- Needed: 100,000 a year, for the geared drive of a small dancing figure. The part closes the gear case from behind and carries the crankshaft's rear end.
- Datum: crankshaft axis in the joint plane; x left, y back, z up; mm.
- On the crankshaft (2.5, ends at y = 15.6, the last 0.3 chamfered): a gear 10.7 across, teeth to y = 6.6, that must be free to move back 0.5 on the shaft when its clutch slips; behind it a spring, washer and clip, 5 across, to y = 13.4. The shaft, with all that it carries, can float back 0.25.
- Pins, 1.2 across, ending at y = 8.8: (x, z) = (-5.20, 4.53), gear to y = 7.1; (0.63, 7.17), gear to y = 3.1.
- Body shell: 3.15 sockets on both pin axes from y = 8.45, 5.2 outside; back wall at y = 16.25; a floor rib, up to z = -7.2, ends at y = 1.3 and stops the case's foot.
- At assembly the case slides forward past leg ears of 3.05 radius at x = ±8, z = -5.5.
- Upright worm and 12 x 10 motor at x = 7.03.
- Front half: 1.7 mm screws at (-10.2, 11.4) and (10.6, -0.8).
- Bearing load: 24 N.

The spring stack reaches far behind the gears, so the wall carries a dome over it, 6 mm inside with a 1 mm wall. Its 4 mm outer radius passes between the body's sockets, which begin about 4.3 mm from the shaft. The bearing sits on the dome's end, as far from the crank as the body allows. Between the bore's lead-in and its own chamfer the shaft bears on 1.1 mm and presses with 24/(2.5 x 1.1) = 8.7 MPa. Acetal yields at about 60, so a plain greased bore will do.

The inner wall stands at y = 7.35. That gives the gear 0.75 mm of travel: the 0.5 it needs and the 0.25 that the shaft may have floated back, with none to spare.

Round that gear the shell is only 0.9 mm thick. Its outer radius is then 6.6, and the leg ears leave 6.66; a full millimetre would jam.

Blind bosses hold the pins, and their 3 mm outer ends locate the case in the body. The piece is moulded along y. The half cradle for the motor has coned ends, so that it draws the same way.

CAD program (FreeCAD, mm):

```python
"""Case rear."""

import math

import FreeCAD as App
import Part
from FreeCAD import Vector


def tan(angle):
    return math.tan(math.radians(angle))


def polar(radius, angle):
    return radius * math.cos(math.radians(angle)), radius * math.sin(math.radians(angle))


DRAFT, BOSS_DRAFT = 1.0, 0.6
LEAD_IN = 0.3
INSIDE_R = 0.5  # in the corners of moulded rooms
END_PLAY = 0.1  # of each running gear, a side
SMALL_SCREW = (1.7, 5, 3.2, 1.41, 1.35, 1.9)  # tapping screw: diameter, length, head diameter, head height, pilot hole, clearance hole
WORM_FORM, SPUR_FORM = (0.4, 20), (0.5, 25)  # module and pressure angle
PINION_TEETH, OUTPUT_TEETH, IDLER_TEETH, WHEEL_TEETH = 8, 20, 18, 20
WORM_MODULE = WORM_FORM[0]
WORM_PITCH_D = 4.8
CLOSE_UP = 0.1  # half the play of two bearings, by which the tooth forces part the gears
OUTPUT_CENTRES, IDLER_CENTRES = (SPUR_FORM[0] * (PINION_TEETH + count) / 2 - CLOSE_UP for count in (OUTPUT_TEETH, IDLER_TEETH))
WHEEL_REACH, WHEEL_ANGLE = 7.2, 85  # from the crank: the boss of the wheel's pin clears the output gear's teeth by 0.4
IDLER_ANGLE = WHEEL_ANGLE + math.degrees(math.acos((OUTPUT_CENTRES**2 + WHEEL_REACH**2 - IDLER_CENTRES**2) / (2 * OUTPUT_CENTRES * WHEEL_REACH)))
IDLER_AT, WHEEL_AT = polar(OUTPUT_CENTRES, IDLER_ANGLE), polar(WHEEL_REACH, WHEEL_ANGLE)
WORM_X = WHEEL_AT[0] + (WORM_MODULE * WHEEL_TEETH + WORM_PITCH_D) / 2
WHEEL_END_Y = 3.1
IDLER_END_Y = 7.1
OUTPUT_Y, OUTPUT_END_Y = (3.35, 6.6), 7.5
PIN_L = 12
PIN_START_Y = -3.2
PIN_SEAT_D = 1.25
SHAFT_Y = (-5.1, 15.6)
SHAFT_BORE = 2.7
CLUTCH_TRAVEL = 0.75
SPRING_FITTED = 5
WASHER_T = 0.5
CLIP_T = 0.4
GROOVE_W = 0.5
WASHER_Y = OUTPUT_END_Y + SPRING_FITTED
CLIP_Y = WASHER_Y + WASHER_T
GROOVE_Y = (CLIP_Y + CLIP_T - GROOVE_W, CLIP_Y + CLIP_T)
CASE_WALL, CASE_FRONT_Y, CASE_REAR_Y = 1.0, -1.4, OUTPUT_Y[1] + CLUTCH_TRAVEL
OUTPUT_WALL = 0.9  # so that the case goes in between the legs' rear ears
OUTPUT_ROOM_D, IDLER_ROOM_D, WHEEL_ROOM_D, WORM_ROOM_R, WORM_ROOM_Z = 11.4, 10.5, 9.5, 3.15, (2.9, 11.95)
CASE_EARS = [(-10.2, 11.4), (10.6, -0.8)]
CASE_EAR_D = 3.8
CASE_EAR_T = 1.4
PIN_BOSS_D = 3
BEARING_D = 4.6
DOME_ROOM_D, DOME_ROOT_R, DOME_END_Y, BEARING_END_Y = 6, 0.3, GROOVE_Y[1] + 0.5, SHAFT_Y[1] + 0.2  # the dome over the clutch's spring carries the rear bearing
CASE_FOOT_W, CASE_FOOT_Z, CASE_FOOT_T = 4, -8.4, 1.2
CRADLE_H = 8
MOTOR_D, MOTOR_FLATS, MOTOR_L, MOTOR_Z = 12, 10, 15, 13.1
MOTOR_BOSS_D = 4
MOTOR_PLAY = 0.08
HEAD_W = 50
HEAD_H = 43.5


def revolved(outline, axis):
    """The solid of an outline turned about the axis through its first point."""
    return Part.Face(Part.makePolygon(outline + outline[:1])).revolve(outline[0], axis, 360)


def Round(d, y0, y1, draft=0.0):
    """A boss, pin or hole along y: d across at y0, and narrower by its draft at y1."""
    base, way, length = Vector(0, y0, 0), Vector(0, y1 - y0, 0), abs(y1 - y0)
    if draft:
        return Part.makeCone(d / 2, d / 2 - length * tan(draft), length, base, way)
    return Part.makeCylinder(d / 2, length, base, way)


def Bore(d, y0, y1, draft=0.0, lead=LEAD_IN):
    """A hole along y with a lead-in at its mouth y0."""
    way, r = math.copysign(1, y1 - y0), d / 2
    outline = [(0, y0), (r + lead, y0), (r, y0 + way * lead), (r - abs(y1 - y0) * tan(draft), y1), (0, y1)]
    return revolved([Vector(x, y, 0) for x, y in outline], Vector(0, 1, 0))


def Peg(d, y0, y1, draft=0.0, lead=LEAD_IN):
    """A pin along y with a lead-in at its tip y1."""
    way, tip = math.copysign(1, y1 - y0), d / 2 - abs(y1 - y0) * tan(draft)
    outline = [(0, y0), (d / 2, y0), (tip, y1 - way * lead), (tip - lead, y1), (0, y1)]
    return revolved([Vector(x, y, 0) for x, y in outline], Vector(0, 1, 0))


def spot(place):
    return Vector(place[0], 0, place[1])


def slot(start, end, d):
    """The face of a slot in (x, z), d wide, between the centres of its ends."""
    along = (end - start).normalize() * (d / 2)
    aside = along.cross(Vector(0, 1, 0))
    outline = [
        Part.LineSegment(start + aside, end + aside),
        Part.Arc(end + aside, end + along, end - aside),
        Part.LineSegment(end - aside, start - aside),
        Part.Arc(start - aside, start - along, start + aside),
    ]
    return Part.Face(Part.Wire([curve.toShape() for curve in outline]))


def case_body(side, grow):
    """The front (side -1) or rear (1) of the gear case as a solid; grow 0 gives its room."""
    depth = (CASE_FRONT_Y if side < 0 else CASE_REAR_Y) + side * grow
    r, motor_r, (low, high) = WORM_ROOM_R + grow, MOTOR_D / 2 + MOTOR_PLAY + grow, WORM_ROOM_Z
    seat, top = MOTOR_Z - motor_r * tan(DRAFT) - grow, MOTOR_Z + (CRADLE_H if grow else MOTOR_L)
    # the worm's chamber and the motor's cradle, their ends coned for draft, but for the chamber's flat top
    chamber = [(0, low - grow), (1, low - grow), (r, low - grow + r * tan(DRAFT)), (r, high + grow), (0, high + grow)]
    cradle = [(0, seat), (1, seat), (motor_r, seat + motor_r * tan(DRAFT)), (motor_r, top), (1, top + motor_r * tan(DRAFT)), (0, top + motor_r * tan(DRAFT))]
    chamber, cradle = (revolved([Vector(WORM_X + x, 0, z) for x, z in outline], Vector(0, 0, 1)) for outline in (chamber, cradle))
    flat = MOTOR_FLATS / 2 + MOTOR_PLAY + grow
    body = chamber.fuse(cradle).common(Part.makeBox(HEAD_W, flat, 2 * HEAD_H, Vector(-HEAD_W / 2, min(0, side * flat), -HEAD_H)))
    rooms = [Round(OUTPUT_ROOM_D + 2 * min(grow, OUTPUT_WALL), 0, depth, BOSS_DRAFT)]
    for place, d in ((IDLER_AT, IDLER_ROOM_D), (WHEEL_AT, WHEEL_ROOM_D)):
        rooms.append(Round(d + 2 * grow, 0, depth, DRAFT).translated(spot(place)))
    return body.multiFuse(rooms).removeSplitter()


def case_half(side):
    """What both halves share: shell, ears and foot."""
    parts = []
    for ear, middle in zip(CASE_EARS, (IDLER_AT, WHEEL_AT)):
        parts.append(slot(spot(ear), spot(middle), CASE_EAR_D).extrude(Vector(0, side * CASE_EAR_T, 0)))
    parts.append(Part.makeBox(CASE_FOOT_W, CASE_FOOT_T, -CASE_FOOT_Z, Vector(-CASE_FOOT_W / 2, min(0, side * CASE_FOOT_T), CASE_FOOT_Z)))
    half = case_body(side, CASE_WALL).multiFuse(parts).removeSplitter()
    half = half.cut(case_body(side, 0))
    return half.cut(Part.makeCylinder(MOTOR_BOSS_D / 2 + 0.05, 2 * CASE_WALL, Vector(WORM_X, 0, (WORM_ROOM_Z[1] + MOTOR_Z) / 2 - CASE_WALL)))


outside, pin_end = CASE_REAR_Y + CASE_WALL, PIN_START_Y + PIN_L + 0.1
case = case_half(1)
for place, gear_end in ((IDLER_AT, IDLER_END_Y), (WHEEL_AT, WHEEL_END_Y)):
    boss = Round(PIN_BOSS_D, CASE_REAR_Y, gear_end + END_PLAY, BOSS_DRAFT).translated(spot(place))
    peg = Peg(PIN_BOSS_D, outside, pin_end + 1).translated(spot(place))
    case = case.multiFuse([boss, peg]).removeSplitter()
    case = case.cut(Bore(PIN_SEAT_D, gear_end + END_PLAY, pin_end, lead=0.2).translated(spot(place)))

# the rim of the wheel's boss, not the mouth of its bore
boss_end = Vector(WHEEL_AT[0], WHEEL_END_Y + END_PLAY, WHEEL_AT[1])
rim = [e for e in case.Edges if isinstance(e.Curve, Part.Circle) and e.CenterOfMass.distanceToPoint(boss_end) < 0.01 and e.Curve.Radius > PIN_BOSS_D / 2 - 0.2]
case = case.makeChamfer(LEAD_IN, rim)

# with the rear bearing on its end
r, boss, end = DOME_ROOM_D / 2 + CASE_WALL, BEARING_D / 2, DOME_END_Y + CASE_WALL
corners = [(r, outside), (r - (end - outside) * tan(DRAFT), end), (boss, end)]
outline = [(0, CASE_REAR_Y), (r + CASE_WALL, CASE_REAR_Y), (r + CASE_WALL, outside), *corners,
           (boss - (BEARING_END_Y - end) * tan(DRAFT), BEARING_END_Y), (0, BEARING_END_Y)]
dome = revolved([Vector(x, y, 0) for x, y in outline], Vector(0, 1, 0))
for (x, y), radius in zip(corners, (DOME_ROOT_R, CASE_WALL, DOME_ROOT_R)):
    edges = [e for e in dome.Edges if isinstance(e.Curve, Part.Circle) and abs(e.Curve.Center.y - y) < 0.001 and abs(e.Curve.Radius - x) < 0.001]
    dome = dome.makeFillet(radius, edges)
case = case.fuse(dome).removeSplitter()

case = case.cut(Bore(DOME_ROOM_D, CASE_REAR_Y, DOME_END_Y, BOSS_DRAFT))
dome_end = Vector(0, DOME_END_Y, 0)
case = case.makeFillet(INSIDE_R, [e for e in case.Edges if isinstance(e.Curve, Part.Circle) and e.CenterOfMass.distanceToPoint(dome_end) < 0.01])
case = case.cut(Bore(SHAFT_BORE, DOME_END_Y, BEARING_END_Y))
for ear in CASE_EARS:
    case = case.cut(Round(SMALL_SCREW[5], 0, CASE_EAR_T).translated(spot(ear)))

result = case
Part.show(result)
```
